The motor of a vacuum pump hangs under its water-cooled aluminium base. This part holds the motor's fixed core and forms part of the vacuum wall. Depths are from the base's flat underside.

- Base: a centring spigot, 65.95 mm diameter, projects 3 mm. Four M4 threads on an 82 mm circle.
- Motor core: laminated steel, 60 mm diameter, from 14 to 32 deep. Windings, 54 mm diameter, stand out 8 mm at both ends. It must stay centred, as the air gap is 0.3 mm, and must never turn.
- The winding may reach 130 °C. Its heat must go up into the base.
- End cover: flat joint at 21.5 deep, bore 66 mm below it, outside 100 mm. A step round its bore, 1.5 mm deep and 2.6 wide, holds this joint's O-ring, of 2 mm cord. The same four screws hold it.
- One atmosphere outside, under 1 mbar inside; both joints tight.
- 1,000 a year.

The core's heat must reach the base, so the housing is aluminium 6061, turned, with the core shrunk straight into it. The bore is 59.91 mm, 0.09 tight. Heated to 130 °C it opens by 0.16 mm, so the core drops in. In use aluminium outgrows steel, but the grip would vanish only near 150 °C.

A shoulder, 2 mm wide and 2 thick, stops the core at its depth and clears the windings.

The top has a 66 mm recess, 4 mm deep, that centres on the base's spigot. Round it an O-ring of 2 mm cord lies in a step 1.5 deep, squeezed by 25% until metal meets metal.

The lower end reaches into the cover as a spigot of 65.75 mm. Its 0.25 mm of play is deliberate, since the shrunk-in core swells it by about 0.08. The outside is 90 mm, with a 94 mm foot at the cover. Four 4.5 mm holes let the long screws pass.

The model, in CadQuery:

```python
"""Motor housing. z = 0 is the joint with the end cover and z points up; the base's underside lies at z = 21.5.

MOTOR_Z, BASE_Z and CORE_Z are heights over the floor on which the pump stands.
"""

import cadquery as cq

EDGE = 0.4  # broken edges
COVER_PLAY = 0.25  # off the motor housing's spigot in the cover, which swells 0.08 when the motor core is shrunk in
CORE_GRIP = 0.09
MOTOR_Z = 26.5  # joint of end cover and motor housing
BASE_Z = 48
GLAND = {1.5: (1.15, 2), 2: (1.5, 2.6), 3: (2.3, 4)}
PILOT_D, PILOT_H = 66, 3  # spigots of base and motor housing
NECK_D, NECK_FOOT_D, NECK_FOOT_H, NECK_CONE_H = 90, 94, 4.5, 3.5
MOTOR_BOLTS = (82, 4, 60)
CORE_D = 60
CORE_Z = 16
CORE_SHOULDER = 2
CLEAR = {3: 3.4, 4: 4.5, 5: 5.5, 6: 6.6}

top, seat, pilot, bore = BASE_Z - MOTOR_Z, CORE_Z - MOTOR_Z, (PILOT_D - COVER_PLAY) / 2, (CORE_D - CORE_GRIP) / 2
depth, width = GLAND[2]
bolt_circle, bolt_count, first_angle = MOTOR_BOLTS

housing = (
    cq.Workplane("XZ")
    .polyline([
        (CORE_D / 2 - CORE_SHOULDER, seat - CORE_SHOULDER),
        (pilot - EDGE, seat - CORE_SHOULDER),
        (pilot, seat - CORE_SHOULDER + EDGE),
        (pilot, 0),
        (NECK_FOOT_D / 2 - 0.2, 0),
        (NECK_FOOT_D / 2, 0.2),
        (NECK_FOOT_D / 2, NECK_FOOT_H),
        (NECK_D / 2, NECK_FOOT_H + NECK_CONE_H),
        (NECK_D / 2, top - EDGE),
        (NECK_D / 2 - EDGE, top),
        (PILOT_D / 2 + width, top),
        (PILOT_D / 2 + width, top - depth),
        (PILOT_D / 2, top - depth),
        (PILOT_D / 2, top - PILOT_H - 1),
        (bore + EDGE, top - PILOT_H - 1),
        (bore, top - PILOT_H - 1 - EDGE),
        (bore, seat),
        (CORE_D / 2 - CORE_SHOULDER, seat),
    ])
    .close()
    .revolve(360, (0, 0, 0), (0, 1, 0))
    .faces(">Z")
    .workplane(origin=(0, 0, top))
    .polarArray(bolt_circle / 2, first_angle, 360, bolt_count)
    .hole(CLEAR[4])
)

result = housing
```
